Over the encoder at the back of a servo motor goes a cover that keeps out water jets (IP55) and carries the encoder's socket; 30,000 a year. From the bracket face it closes against, the encoder is 47.6 mm across, its tallest connector ends 15.1 mm back with leads looping behind it, and the whole must stay within 19.5 mm and a 60 mm square. It is held by four M3 x 20 screws into the bracket at radius 30.5, the first at 30°, on a 1.5 mm gasket that wants 20 to 25% squeeze; on the 0° side the socket, 27 x 9.6 mm, is centred 12.3 mm back with two M2 screws 22 mm apart and leads between them, and 8.5 mm mounting-screw heads must pass the corners, 24.7 mm from both centre lines.

A thin-walled cup with cored holes is a natural die casting in A380. Even the cover screws' holes are cored, and only the socket's seat, with its window and threads, is machined.

Beside each screw a stud stands 1.15 mm out of the mouth and meets the bracket. It sets the gasket's squeeze at 23%, however hard the screws are turned. The screw heads sit in notches 5 mm deep, so the 20 mm screws reach the bracket and nothing stands out behind.

The room is 50 mm across at the mouth, with a bay toward each flat side. At the socket the bay thins the wall to about 2 mm, so a short slot opens the way for the leads. Beside the bay the metal is thick enough for blind M2 holes. The lid is 1.6 mm. Cored pockets keep the corner walls even, and channels down the corners let the mounting screws past.

CAD program (CadQuery, mm):

```python
"""Encoder cover. z = 0 at its mouth, 1.15 behind the bracket's face, and z points toward the bracket; SIGNAL_Z and COVER_Z count from the motor's front flange face."""

import math
import cadquery as cq

MOUNT_PCD = 70
BODY_L, HOUSING_L, BRACKET_L, GASKET_GAP = 62, 35.5, 7, 1.15
COVER_L = BODY_L - HOUSING_L - BRACKET_L - GASKET_GAP
COVER_Z = COVER_L - BODY_L
COVER_HALF, COVER_CHANNEL, REAR_LIP = 29.8, 19.1, 1.5
SCREW_R = 30.5
BODY_SCREW_ANGLE, COVER_SCREW_ANGLE = 60, 30  # the first of four, one on each side of a channel
NOTCH_R, NOTCH_DEPTH = 3.9, 5
COVER_EDGE, NOTCH_EDGE = 1, 0.4
SEAM_EDGE = 0.4
CAST_FILLET = 0.8
OUTER_DRAFT = 1
CORE_DRAFT = 1.2
ROOM_DRAFT = 2
BOSS_DRAFT = 3
M2 = 2
M2_PITCH = 0.4
COVER_ROOM_D, COVER_LID, BAY_W, BAY_X, BAY_R = 50, 1.6, 15, 27.5, 1.5
POCKET_R, POCKET_D, POCKET_DEPTH, COVER_HOLE = 30, 4.2, 15, 3.9
STOP_R = 28.9
STOP_ANGLE = 22
STOP_D = 2.6
SIGNAL_Z = -54.8
SIGNAL_SEAT = 29.2
WINDOW, WINDOW_DEPTH, SEAT_R, SEAT_ROOM = (13, 4), 4, 3, 1
SOCKET_BASE = (27, 9.6)
SOCKET_SCREW_Y = 11
SOCKET_THREAD_L, SOCKET_DRILLED = 2.8, 3.4  # blind, since the screws stand outside the socket's own gasket
MOUNT_XY = MOUNT_PCD / 2 * math.cos(math.radians(45))


def polar(r, angle):
    return r * math.cos(math.radians(angle)), r * math.sin(math.radians(angle))


def ring_of(r, count, first=0):
    return [polar(r, first + 360 / count * k) for k in range(count)]


def slope(length, angle):
    return length * math.tan(math.radians(angle))


COVER_SCREWS = ring_of(SCREW_R, 4, COVER_SCREW_ANGLE)
STOPS = ring_of(STOP_R, 4, STOP_ANGLE)


def within(reach):
    """Selects what lies no further than reach from the axis, along x and along y."""
    return cq.selectors.BoxSelector((-reach, -reach, -1), (reach, reach, 1))


def body_section(half, channel, lip):
    """The body's outline; each channel's root is centred on a mounting hole."""
    return (
        cq.Sketch()
        .rect(2 * half, 2 * channel)
        .rect(2 * channel, 2 * half)
        .clean()
        .vertices(">X or <X or >Y or <Y")
        .fillet(lip)
        .reset()
        .vertices(within(channel + 0.01))
        .fillet(MOUNT_XY - channel)
        .reset()
    )


def screw_notches(screws, radius):
    """A notch round each screw, open toward the side and the channel next to it."""
    reach = 10
    return (
        cq.Sketch()
        .push([(x + math.copysign(reach - radius, x), y + math.copysign(reach - radius, y)) for x, y in screws])
        .rect(2 * reach, 2 * reach)
        .reset()
        .vertices()
        .fillet(radius)
        .reset()
    )


def tapped(d, pitch, thread, drilled):
    """A blind tapped hole from z = 0 upward, with the drill's point."""
    drill = (d - pitch) / 2
    return (
        cq.Workplane("XZ")
        .polyline([(0, 0), (d / 2, 0), (d / 2, thread), (drill, thread), (drill, drilled), (0, drilled + slope(drill, 20))])
        .close()
        .revolve(360, (0, 0), (0, 1))
    )


def drafted_pins(points, d, length, draft):
    """Round pins from z = 0, narrowing away from it."""
    return cq.Workplane("XY").pushPoints(points).circle(d / 2).extrude(length, taper=draft)


def cover_casting():
    """Its mouth is at z = 0; it is parted just behind, so that mouth and studs are formed by one half of the die."""
    casting = (
        cq.Workplane("XY")
        .placeSketch(body_section(COVER_HALF, COVER_CHANNEL, REAR_LIP))
        .extrude(-COVER_L, taper=OUTER_DRAFT)
    )
    casting = casting.faces("<Z").edges().fillet(COVER_EDGE)
    casting = casting.faces(">Z").edges().fillet(SEAM_EDGE)

    notch_z = NOTCH_DEPTH - COVER_L
    notches = (
        cq.Workplane("XY", origin=(0, 0, notch_z))
        .placeSketch(screw_notches(COVER_SCREWS, NOTCH_R))
        .extrude(-2 * NOTCH_DEPTH, taper=-ROOM_DRAFT)
    )
    casting = casting.cut(notches)
    # the outer edges of the notches' floors, not those at the foot of their walls
    casting = (
        casting.edges()
        .filter(lambda e: abs(e.Center().z - notch_z) < 0.001 and abs(e.Center().x) + abs(e.Center().y) > 41)
        .fillet(NOTCH_EDGE)
    )

    room = (
        cq.Sketch()
        .circle(COVER_ROOM_D / 2)
        .rect(2 * BAY_X, BAY_W)
        .rect(BAY_W, 2 * BAY_X)
        .clean()
        .vertices(">X or <X or >Y or <Y")
        .fillet(BAY_R)
        .reset()
        .vertices(within(COVER_ROOM_D / 2))
        .fillet(BAY_R)
        .reset()
    )
    casting = casting.cut(
        cq.Workplane("XY")
        .placeSketch(room)
        .extrude(COVER_LID - COVER_L, taper=ROOM_DRAFT)
        .faces("<Z")
        .edges()
        .fillet(CAST_FILLET)
    )

    # cored pockets keep the corners' walls even
    casting = casting.cut(drafted_pins(ring_of(POCKET_R, 4, BODY_SCREW_ANGLE), POCKET_D, -POCKET_DEPTH, ROOM_DRAFT))
    casting = casting.cut(drafted_pins(COVER_SCREWS, COVER_HOLE, notch_z, CORE_DRAFT))
    return casting.union(drafted_pins(STOPS, STOP_D, GASKET_GAP, BOSS_DRAFT))


def cut_socket(part, seat, z):
    """The milled seat of a socket on the +x side, the window for its leads and its two M2 holes."""
    plane = cq.Workplane("YZ", origin=(seat, 0, z))
    width, height = [side + SEAT_ROOM for side in SOCKET_BASE]
    part = part.cut(plane.rect(width, height).extrude(1).edges("|X").fillet(SEAT_R))
    part = part.cut(plane.slot2D(*WINDOW).extrude(-WINDOW_DEPTH))
    hole = tapped(M2, M2_PITCH, SOCKET_THREAD_L, SOCKET_DRILLED).rotate((0, 0, 0), (0, 1, 0), -90)
    for side in (-1, 1):
        part = part.cut(hole.translate((seat, side * SOCKET_SCREW_Y, z)))
    return part


result = cut_socket(cover_casting(), SIGNAL_SEAT, SIGNAL_Z - COVER_Z)
```
